The lower rim of a pleated lamp shade needs an edging that hides every raw edge, outside and inside. Take the finished rim as z = 0, on the shade's axis.

- A 3 mm wire hoop: centre line at z = 1.9, radius 147.1 mm.
- A plastic cone outside it, 0.4 mm thick, starting at z = 1.9. Its inner radius is 149.5 mm at z = 0 and shrinks by 0.414 mm per mm of height.
- Pleated cloth on the cone, its crests 2.6 mm proud, its raw edge at z = 3. The cloth's joint is a broad pleat at 42° to 49° round the axis.
- Inside, a flat disc 276 mm across hangs at z = 11.5 to 13.5. Keep an air gap of at least 5 mm round it.

The edging gets touched often. Dry rooms; 3,000 shades a year.

Cloth 0.4 mm thick, matching the shade, is folded round the rim as one open strip. It reaches up to z = 12 on both sides. Outside, it lies over the pleat crests and covers 9 mm of the pleated cloth. Inside, it wraps the wire hoop, slopes back to the plastic cone and lies flat on it from about z = 7.6, which gives the glue a strip some 4 mm high.

The inner side adds only two layers of cloth to the cone beside the disc, so the gap there stays at 5.6 mm.

Both ends of the strip are hemmed and stand 0.4 mm higher over 4 mm each, where they meet. This seam sits at 48°, at the edge of the broad pleat, so that both joints of the shade can be turned to the wall together. The strip is shaped over a copy of the rim first, because a flat one cut along the grain would pucker on the cone. A flat strip cut on the bias would do as well: its shortest round is only some 5% shorter than its longest, and bias cloth takes that up.

A single layer would leave the strip's own long edges at z = 12 and its ends raw and in sight. So it has some 4 mm more cloth along both long edges and at both ends, turned under and glued, with the corners trimmed so that no more than two layers lie there. The gap to the disc is then still 144.5 - 0.9 - 138 = 5.6 mm.

The model, in CadQuery:

```python
"""Bottom band."""

from math import cos, radians, tan
import cadquery as cq

SHADE_H = 150
SHADE_R = 149.5
SLOPE = 22.5
CLOTH_T, BACKING_T = 0.4, 0.4
PLEAT_H = 2.2
BAND_H, SEAM_AT, SEAM_GAP = 12, 48, 0.3
HEM = 4  # margin turned under along both long edges and at both ends
WIRE_D = 3


def cone(z, off=0):
    """Radius at height z of the cone that lies `off` outside the backing's inner face."""
    return SHADE_R - z * tan(radians(SLOPE)) + off / cos(radians(SLOPE))


def turned(section, lift):
    """The section, grown by `lift` and revolved."""
    outline = cq.Workplane("XZ").add(section).toPending()
    if lift:
        outline = outline.offset2D(lift, "arc")
    return outline.revolve(360, (0, 0, 0), (0, 1, 0))


def rim_form(grow=0):
    """All that a band is folded round: pleats, ring and the inside of the backing."""
    rim = CLOTH_T
    over = BACKING_T + PLEAT_H + CLOTH_T
    tuck, land, end = (rim + h for h in (WIRE_D, 0.6 * BAND_H, 1.5 * BAND_H))
    # lengths that the rounded corners take off the edges beside them
    inner = WIRE_D / 2 * tan(radians(90 - SLOPE) / 2)
    outer = WIRE_D / 2 * tan(radians(90 + SLOPE) / 2)
    inner_z, outer_z = (rim + t * cos(radians(SLOPE)) for t in (inner, outer))
    start = (cone(rim, -WIRE_D) + inner, rim)
    section = (
        cq.Workplane("XZ")
        .moveTo(*start)
        .lineTo(cone(rim, over) - outer, rim)
        .tangentArcPoint((cone(outer_z, over), outer_z), relative=False)
        .lineTo(cone(end, over), end)
        .lineTo(cone(end), end)
        .lineTo(cone(land), land)
        .lineTo(cone(tuck, -WIRE_D), tuck)
        .lineTo(cone(inner_z, -WIRE_D), inner_z)
        .tangentArcPoint(start, relative=False)
        .close()
        .val()
    )
    return turned(section, grow)


def above(z):
    """All the room over height z."""
    return cq.Workplane("XY", origin=(0, 0, z)).circle(2 * SHADE_R).extrude(2 * BAND_H)


def across(width):
    """A slice through the rim, centred on the seam."""
    return (
        cq.Workplane("XY")
        .box(3 * SHADE_R, width, SHADE_H, centered=(False, True, True))
        .rotate((0, 0, 0), (0, 0, 1), SEAM_AT)
    )


# shaped over a copy of the rim, where the trade folds a flat bias strip on by hand
# two layers where the margins are turned under, at the trimmed corners too
hems = rim_form(2 * CLOTH_T).intersect(above(BAND_H - HEM).union(across(2 * HEM + SEAM_GAP)))
result = rim_form(CLOTH_T).union(hems).cut(rim_form()).cut(above(BAND_H)).cut(across(SEAM_GAP))
```
